We need 5,000 small pinions a year for the fastest gear that turns on a pin in a servo. The pin is hardened steel, 2 mm across, and stands still; the gear turns on it at about 5,700 rpm in grease.

Heights are from the deck under the gear. The pinion drives a titanium wheel of module 0.3 with 50 teeth, 20° and shift -0.3, at 9.6 mm centres and a ratio of 50:14. Its teeth lie between z = 1.45 and 2.9. The pinion is itself driven by an aluminium wheel, 1 mm thick with a 3.5 mm bore, which must be joined to it for good. That wheel lies 0.2 mm above the deck in the middle of the end play, and must never touch it. The next gear on the pin begins at z = 3.1. Tooth load is 21 N at worst, for seconds.

The gear is its own bearing. At 5,700 rpm on a 2 mm pin it slides at 0.6 m/s, so I make it of phosphor bronze, which runs well on hardened steel and also suits the titanium wheel.

It has 14 teeth with a shift of +0.3, which avoids undercut and balances the wheel's -0.3. They are 1.85 mm long and cover the mating face fully. With 21 N on 1.45 mm, the roots see about 130 MPa.

A knurled spigot, 3.54 mm over the crests, is pressed into the 3.5 mm bore. It is thinner than the 3.63 mm tooth roots, so the hob can run out over it. At 1.15 mm it is longer than the wheel is thick, and its end rubs on the deck instead of the wheel, which then still clears the deck by 0.15 mm. Overall length is 3.0 mm, with 0.1 mm of end play.

The bore is reamed to 2.03 mm, since pressing closes it a little.

The part in build123d (millimetres):

```python
"""First pinion. z = 0 is the foot of its teeth, 1.2 mm above the deck in the middle of the end play; the spigot points down."""

from math import acos, cos, pi, radians, sin, tan
from typing import NamedTuple
from build123d import *

DOWN = (Align.CENTER, Align.CENTER, Align.MAX)
LEAD_IN = 0.15  # chamfer on the spigot's end


class Teeth(NamedTuple):
    """Involute teeth."""

    module: float
    count: int
    shift: float
    pressure_angle: float = 20
    backlash: float = 0.02

    @property
    def pitch_d(self):
        return self.module * self.count

    @property
    def tip_d(self):
        return self.module * (self.count + 2 + 2 * self.shift)

    @property
    def root_d(self):
        return self.module * (self.count - 2.5 + 2 * self.shift)


FIRST_PINION = Teeth(0.3, 14, 0.3)
FAST_BORE = 2.03
BRONZE_PRESS = 0.04
FIRST_PINION_FACE = 1.85
FIRST_SEAT_D = 3.5
FIRST_SPIGOT_L = 1.15


def polar(radius, angle):
    """The point at a radius and an angle in radians."""
    return radius * cos(angle), radius * sin(angle)


def tooth_outline(teeth):
    """A toothed face with one tooth on +X."""
    alpha = radians(teeth.pressure_angle)
    tip, root, base = teeth.tip_d / 2, teeth.root_d / 2, teeth.pitch_d / 2 * cos(alpha)
    thickness = teeth.module * (pi / 2 + 2 * teeth.shift * tan(alpha)) - teeth.backlash

    def half_angle(radius):
        roll = acos(min(base / radius, 1))
        return thickness / teeth.pitch_d + tan(alpha) - alpha - tan(roll) + roll

    foot, pitch = max(root, base), 2 * pi / teeth.count
    flank = (foot, (foot + tip) / 2, tip)
    edges = []
    for k in range(teeth.count):
        middle = k * pitch
        for side in (-1, 1):
            edges.append(Edge.make_three_point_arc(*[polar(r, middle + side * half_angle(r)) for r in flank]))
            if foot > root:
                edges.append(Edge.make_line(*[polar(r, middle + side * half_angle(r)) for r in (root, foot)]))
        edges.append(Edge.make_three_point_arc(*[polar(tip, middle + side * half_angle(tip)) for side in (-1, 0, 1)]))
        edges.append(Edge.make_three_point_arc(*[polar(root, middle + a) for a in (half_angle(root), pitch / 2, pitch - half_angle(root))]))
    face = Face(Wire(edges))
    return face if face.normal_at().Z > 0 else -face


teeth = FIRST_PINION
face = FIRST_PINION_FACE
spigot_d = FIRST_SEAT_D + BRONZE_PRESS
spigot_l = FIRST_SPIGOT_L
bore = FAST_BORE

with BuildPart() as pinion:
    extrude(tooth_outline(teeth), amount=face)
    Cylinder(spigot_d / 2, spigot_l, align=DOWN)
    chamfer(pinion.edges().group_by(Axis.Z)[0], LEAD_IN)
    Cylinder(bore / 2, 2 * (face + spigot_l), mode=Mode.SUBTRACT)

result = pinion.part
```
